An insulated lid consists of a painted steel outer skin, 1.5 mm thick, and a flat inner panel that hangs 25.5 mm below the skin's inside face. Four spacers near the corners carry the panel, so 2,400 are used a year. The panel is 1.5 mm sheet with 4.5 mm holes. It comes off for cleaning by undoing M4 x 8 screws from below. The skin's outside must show neither hole nor screw. When the lid is dropped shut, its weight lands on the panel, so allow 100 N on one spacer. The foam between skin and panel begins 12 mm from the spacer's axis.

With nothing allowed to show outside, the spacer has to be welded to the skin's inner face. That calls for a plain weldable steel, so I take S235 rather than a free-cutting grade, and turn it from 8 mm bar.

The length is the gap itself, 25.5 mm. The upper end stays square and solid for the weld. The lower end has a 0.5 mm chamfer and an M4 thread 9 mm deep. The screw passes 1.5 mm of panel and enters 6.5 mm, so it can't bottom, and the tap drill runs 3 mm further.

Eight millimetres leave a 2 mm wall round the thread and keep 8 mm clear of the foam. Under 100 N the threaded section sees less than 3 MPa, so the thread and the weld set the diameter, not the load.

The part in OpenSCAD (millimetres):

```openscad
// Lid post.

$fn = 96;

EDGE = 0.5;        // the chamfer on turned ends
TAP_RUNOUT = 3;    // the drilled depth behind a blind thread
T = 1.5;
LID_Z = 225;
PANEL_Z = 196.5;
POST_D = 8;
POST_L = LID_Z - PANEL_Z - 2 * T;
POST_THREAD = 9;
M4_DRILL = 3.3;
eps = 0.01;

// A blind hole up from z = 0, ending in the drill's point.
module drilled(d, deep) {
    rotate_extrude()
        polygon([
            [0, -eps],
            [d / 2, -eps],
            [d / 2, deep],
            [0, deep + 0.3 * d]
        ]);
}

// A blind thread up from z = 0, and the tap drill's hole behind it.
module tapped(d, drill, deep) {
    translate([0, 0, -eps])
        cylinder(d = d, h = deep + eps);
    drilled(drill, deep + TAP_RUNOUT);
}

module post() {
    difference() {
        rotate_extrude()
            polygon([
                [0, 0],
                [POST_D / 2 - EDGE, 0],
                [POST_D / 2, EDGE],
                [POST_D / 2, POST_L],
                [0, POST_L]
            ]);
        tapped(4, M4_DRILL, POST_THREAD);
    }
}

post();
```
